On the lifting screw of a car jack, between two 25 mm cross pins, something must set the end of travel. One pin is the nut and comes closer as the jack rises; it must stop when the pins' centres are 111.3 mm apart. The other pin stays by the screw's head, and the part has to push it outward when an empty jack is wound down, after 0.3 mm of free play. The screw's plain shank is 14 mm in diameter. It has a ring groove, 12 mm in diameter, between 60.3 and 66.3 mm from the near face of the second pin. A user who cranks on against a stop can push with about 10 kN. The part goes on before the screw is fed through, and 100,000 are needed a year.

The space between the pins at the stop is 111.3 - 25 = 86.3 mm. A flat-bottomed recess in each pin, 2.5 mm deep, takes the sleeve's end and makes that 91.3 mm. Less the free play, that makes a sleeve 91 mm long. A length of S235 tube, 18 mm outside and 15 mm inside, slides over the shank and only has to be sawn and blackened.

Once the screw is in place, the tube is crimped to 15.6 mm over a length of 6 mm, starting 86.3 + 2.5 - 66.3 = 22.5 mm from the nut's end. The metal moves inward and fills the groove, so the sleeve is locked to the screw in both directions. Soft steel is chosen because it flows into the groove.

At 10 kN the tube's 78 mm² carries 129 MPa. The groove's shoulder is only 41 mm² and sees 245 MPa, about the tube's yield, so the crimp should be proved by test. At the top stop it has help: after 0.3 mm the sleeve rests against the second pin.

The ends need the recesses. Without them a flat end meets a round pin at two spots only, each as wide as the 1.5 mm wall. At 235 MPa, 10 kN needs 43 mm², which such an end offers only once it is crushed by about 1.7 mm, and the free play then grows far beyond 0.3 mm. The pins' designer is therefore asked for a recess round each cross hole, on the side that faces the sleeve, 20 mm across and 2.5 mm deep. That gives about 57 mm², or 175 MPa, as long as the hole's mouth in the recess is no wider than the sleeve's 15 mm bore. The sleeve can sit 0.5 mm off centre on the shank, and the shank 0.25 mm off centre in the second pin's 14.5 mm hole, so the recess leaves 1 mm all round. Both pins must have their recess before the sleeve is made, as between plain round pins it is 5 mm too long.

The part in CadQuery (millimetres):

```python
"""Stop sleeve. Along Z from the end that meets the nut."""

from math import asin, cos, degrees, radians
import cadquery as cq

CLOSED_H, RAISED_H = 115, 410
SETTLE = 2  # extra lift, which the joints' play and the pad's studs give up under a car
ARM_L = 171  # rivet to trunnion
PIVOT_X = 21
RISE = 19  # of a closed arm
RAISED_A = degrees(asin((RISE + (RAISED_H + SETTLE - CLOSED_H) / 2) / ARM_L))
RAISED_X = PIVOT_X + ARM_L * cos(radians(RAISED_A))
TRUNNION_D = 25
PIN_RECESS_H = 2.5  # flat-bottomed, in each pin, as a flat end would be crushed on the round
THREAD_D = 14
SLEEVE_D, SLEEVE_BORE, END_PLAY = 18, 15, 0.3
CRIMP_Z, CRIMP_L, CRIMP_D, CRIMP_BORE = 20 + PIN_RECESS_H, 6, 15.6, 12  # the bead, and the groove that it fills
SLEEVE_L = round(2 * RAISED_X - TRUNNION_D + 2 * PIN_RECESS_H - END_PLAY)


def turned(*profile):
    """A solid of revolution about Z from (radius, z) points."""
    return cq.Workplane("XZ").polyline(profile).close().revolve(360, (0, 0, 0), (0, 1, 0))


start, end = CRIMP_Z, CRIMP_Z + CRIMP_L
outside = [(SLEEVE_D, start - 1), (CRIMP_D, start + 1), (CRIMP_D, end - 1), (SLEEVE_D, end + 1)]
inside = [(SLEEVE_BORE, start - 1), (THREAD_D, start), (CRIMP_BORE, start), (CRIMP_BORE, end), (THREAD_D, end), (SLEEVE_BORE, end + 1)]
side = lambda plain, bead: [(size / 2, z) for size, z in ((plain, 0), *bead, (plain, SLEEVE_L))]

result = turned(*side(SLEEVE_D, outside), *reversed(side(SLEEVE_BORE, inside)))
```
